- Stands a planetary reducer with its motor, 7.8 kg together, on a flat steel bed and lets a fitter tension the chain. 200 a year.
- Datum: the reducer's mounting face and its shaft axis, 76 above the bed.
- Reducer: pilot 68 x 8, four M6 threads on an 80 circle, at 45 degrees. Its body is on one side; the shaft points to the other.
- The chain runs 36 in front of the face, within 38.5 of the axis round its pinion, and pulls level across the shaft with up to 2.33 kN, in its upper or its lower run, 32.5 from the axis.
- Bed: M8 threads 56 and 83 in front of the face, 22 each side of the axis.
- Tensioning needs 3 mm each way, along the pull.
- A cross beam's weld begins about 50 from the axis, beside the foot.

One bent plate does it: an upright for the reducer and a foot that runs out under the chain, where the bed's threads are. The foot is 98 x 80. It leaves 27 mm under the chain at the shaft, and stays clear of the beam's weld when pushed 3 mm toward it.

The pull tips the upright most when it is in the upper run, with 2.33 kN x (76 + 32.5) mm = 253 N m, which is 24 MPa across its 80 x 10 section. Because the chain runs in front of the plate, it also twists it, by about 30 MPa. The stresses are small; I keep 10 mm for stiffness, so that the sprockets stay in line, and for a pilot 8 long. S355 is bent with an inside radius of 15.

The head is round, 96 across, about a 68.3 hole. The foot has four slots, 9 wide with 6 of travel. It is laser-cut, bent, drilled for the reducer's screws and zinc plated.

CAD program (CadQuery, mm):

```python
"""Travel bracket. The reducer seats on x = 0 with its shaft toward +x, 76 above the bed, which is z = 0; the slots in the foot tension the chain."""

import math
import cadquery as cq

CLEAR = {3: 3.4, 4: 4.5, 5: 5.5, 6: 6.6, 8: 9, 10: 11, 12: 13.5}  # ISO 273 medium
TUB_T = 4
BELLY_STRIP_SIZE = (796, 80, 2)
FLOOR_Z = BELLY_STRIP_SIZE[2] + TUB_T  # the floor's upper face
AXLE_Z = 94
TRAVEL_REDUCER = {"pilot": 68, "circle": 80, "screw": 6}  # round 90 frame, tapped face
BED_T, TENSION_TRAVEL = 12, 6
BED_Z = FLOOR_Z + BED_T
BRACKET_T, BRACKET_D, FOOT_W, FOOT_L, FOOT_SCREWS = 10, 96, 80, 98, [(x, y) for x in (56, 83) for y in (22, -22)]  # of the travel drive; its foot stays 9 from the cross member, clear of the weld

height = AXLE_Z - BED_Z
bend = 2.5 * BRACKET_T  # outer radius; the inner one is 1.5 * BRACKET_T
screw_pitch = TRAVEL_REDUCER["circle"] / math.sqrt(2)

sheet = (
    cq.Workplane("XZ")
    .moveTo(0, height)
    .lineTo(0, bend)
    .tangentArcPoint((bend, 0), relative=False)
    .lineTo(FOOT_L, 0)
    .lineTo(FOOT_L, BRACKET_T)
    .lineTo(bend, BRACKET_T)
    .tangentArcPoint((BRACKET_T, bend), relative=False)
    .lineTo(BRACKET_T, height)
    .close()
    .extrude(FOOT_W / 2, both=True)
)

seat = cq.Workplane("YZ", origin=(0, 0, height))
disc = seat.circle(BRACKET_D / 2).extrude(BRACKET_T)
pilot = cq.Workplane("YZ", origin=(0, 0, height)).circle(TRAVEL_REDUCER["pilot"] / 2 + 0.15).extrude(BRACKET_T)
screws = (
    cq.Workplane("YZ", origin=(0, 0, height))
    .rarray(screw_pitch, screw_pitch, 2, 2)
    .circle(CLEAR[TRAVEL_REDUCER["screw"]] / 2)
    .extrude(BRACKET_T)
)
slots = (
    cq.Workplane("XY")
    .pushPoints(FOOT_SCREWS)
    .slot2D(TENSION_TRAVEL + CLEAR[8], CLEAR[8], 90)
    .extrude(BRACKET_T)
)

angle = sheet.union(disc).cut(pilot).cut(screws).cut(slots)

result = angle
```
